Paper is cut to small pieces between two shafts that carry blade pairs. This part is one half of a pair; a mirror-image half faces it.

Datum: the shaft axis and the pair's mid-plane, where the two hubs touch.
- Shaft: hexagon, 12 mm across flats. The blade must fit at every 20-degree step.
- Spacer rings of 17 mm outside diameter lie against the hub. They are ground to suit it.
- The other shaft is 30 mm away. The pair runs in a gap 4.15 mm wide between the opposite rims, with 0.05 to 0.15 mm a side.
- Rims overlap by 2 to 4 mm. The opposite spacers are also 17 mm across and must not be touched.
- Each strip is to be cut through at least every 38 mm.
- Load: 54 pairs share 30 N m, or 60 N m in a jam.
- Dry paper dust.
- 2.7 million a year.

At 2.7 million a year the blade has to come off a progressive die, so everything is formed from one 0.57 mm sheet of C45, then hardened.

A flat blade would need another spacer inside each pair. Dishing the sheet puts its rim 1.975 mm from the mid-plane, so a pair is 3.95 mm wide and has 0.1 mm a side. The dish height must hold to 0.05 mm or the rims rub.

The rim is 33 mm across and overlaps by 3 mm. Three teeth cut every 34.6 mm; two would give 52 mm. Their corners reach a radius of 21.12 mm, 0.38 mm short of the opposite spacer. Each is folded toward the mate and bevelled at 45 degrees, so a pair forms a fork with two points. A 5 mm length of rim near each tooth is folded too.

Inside bend radii are 1.5 times the thickness, or 0.86 mm, in the folds and the dish alike, and the folds have 0.8 mm relief notches. A dish with sharp corners, its two faces merely 0.57 mm apart along the axis, would have only 0.40 mm in its 45-degree cone, and C45 sheet forced to that shape is likely to crack. So the cone keeps the full 0.57 mm, with the extra on the side toward the mate. The rounded dish leaves a flat 20.3 mm across for the 17 mm spacer. An 18-corner hole gives the 20-degree steps.

The part in CadQuery (millimetres):

```python
"""Right blade. The z axis is the shaft axis; z = 0 is the rim's outer face, and the pair's mid-plane is at z = HALF."""

import math
import cadquery as cq

PITCH = 8.1
SIDE_PLAY = 0.1
INDEX = 10
HALF = (PITCH / 2 - SIDE_PLAY) / 2  # width of one blade over its flanges
BLADE_T, RIM_R, TIP_R, DISH_D = 0.57, 16.5, 21, 21  # the die must hold the dish to 0.05 in height, or the rims rub
BLADE_BEND = 1.5 * BLADE_T
CURL, DISH_H = BLADE_BEND + BLADE_T, HALF - BLADE_T
LIP_W, LIP_ANGLE, TOOTH_BACK, TOOTH_ROOT, TOOTH_BEVEL = 5, 14, 6, 16, 45
RELIEF = 0.8  # notches beside the flanges
HEX = 12
HEX_PLAY = 0.05


def beside(centre, distance, angle):
    """The (x, y) of a point at a distance and angle from a centre."""
    return centre[0] + distance * math.cos(math.radians(angle)), centre[1] + distance * math.sin(math.radians(angle))


def tan(angle):
    return math.tan(math.radians(angle))


def turned(part, angle):
    return part.rotate((0, 0, 0), (0, 0, 1), angle)


def blade_flange(plane, width):
    return (
        cq.Workplane(plane)
        .moveTo(-CURL - RELIEF, 0)
        .lineTo(-CURL, 0)
        .tangentArcPoint((0, CURL), relative=False)
        .lineTo(0, HALF)
        .lineTo(-BLADE_T, HALF)
        .lineTo(-BLADE_T, BLADE_T + BLADE_BEND)
        .tangentArcPoint((-BLADE_T - BLADE_BEND, BLADE_T), relative=False)
        .lineTo(-CURL - RELIEF, BLADE_T)
        .close()
        .extrude(width)
    )


def star_hole(offset):
    """Corners of a hole that takes the hexagon at every second INDEX; offset is the angle of the first corner."""
    radii = [(HEX / 2 + HEX_PLAY) / math.cos(math.radians(a)) for a in (30, 30 - INDEX)]
    return [beside((0, 0), radii[k % 2], offset + k * INDEX) for k in range(360 // INDEX)]


def dished_sheet():
    """Hub, 45-degree cone and rim, BLADE_T thick throughout, with BLADE_BEND inside both bends. DISH_D is the hollow's width before rounding."""
    hub_bend = (DISH_D / 2 - BLADE_BEND * tan(22.5), DISH_H - BLADE_BEND)  # centres of the bends
    rim_bend = (DISH_D / 2 + DISH_H + CURL * tan(22.5), CURL)
    return (
        cq.Workplane("XZ")
        .moveTo(0, DISH_H)
        .lineTo(0, HALF)
        .lineTo(hub_bend[0], HALF)
        .tangentArcPoint(beside(hub_bend, CURL, 45), relative=False)
        .lineTo(*beside(rim_bend, BLADE_BEND, 225))
        .tangentArcPoint((rim_bend[0], BLADE_T), relative=False)
        .lineTo(RIM_R, BLADE_T)
        .lineTo(RIM_R, 0)
        .lineTo(rim_bend[0], 0)
        .tangentArcPoint(beside(rim_bend, CURL, 225), relative=False)
        .lineTo(*beside(hub_bend, BLADE_BEND, 45))
        .tangentArcPoint((hub_bend[0], DISH_H), relative=False)
        .close()
        .revolve(360, (0, 0, 0), (0, 1, 0))
    )


def dished_blade(offset):
    """A dished plate with three teeth. Each tooth and the rim ahead of it are flanged toward the other blade of the pair."""
    tooth = blade_flange(cq.Plane((TOOTH_ROOT, 0, 0), (0, 1, 0), (1, 0, 0)), TIP_R - TOOTH_ROOT)
    lip = turned(blade_flange(cq.Plane((RIM_R, LIP_W / 2, 0), (1, 0, 0), (0, -1, 0)), LIP_W), LIP_ANGLE)
    gullet = RIM_R - CURL - RELIEF

    tooth_base = (
        cq.Workplane("XY")
        .polyline([(gullet, -TOOTH_BACK), (TIP_R, -CURL - RELIEF), (TIP_R, -CURL), (gullet, -CURL)])
        .close()
        .extrude(BLADE_T)
    )
    tooth_gap = (
        cq.Workplane("XY")
        .polyline([(gullet, -CURL), (TIP_R, -CURL), (TIP_R, 2), (gullet, 2)])
        .close()
        .extrude(BLADE_T)
    )
    lip_gap = turned(
        cq.Workplane("XY")
        .center(RIM_R, 0)
        .rect(2 * (CURL + RELIEF), LIP_W + 2 * RELIEF)
        .extrude(BLADE_T),
        LIP_ANGLE,
    )
    run = HALF / tan(TOOTH_BEVEL)
    bevel = (
        cq.Workplane("XZ")
        .polyline([(TIP_R + run, -HALF), (TIP_R + run, 2 * HALF), (TIP_R - 2 * run, 2 * HALF)])
        .close()
        .extrude(TOOTH_BACK, both=True)
    )

    blade = dished_sheet()
    for turn in (0, 120, 240):
        blade = (
            blade.union(turned(tooth_base, turn))
            .cut(turned(tooth_gap, turn))
            .cut(turned(lip_gap, turn))
            .union(turned(tooth, turn))
            .union(turned(lip, turn))
            .cut(turned(bevel, turn))
        )

    hole = cq.Workplane("XY").polyline(star_hole(offset)).close().extrude(HALF)
    return blade.cut(hole)


result = dished_blade(0).mirror("XZ")
```
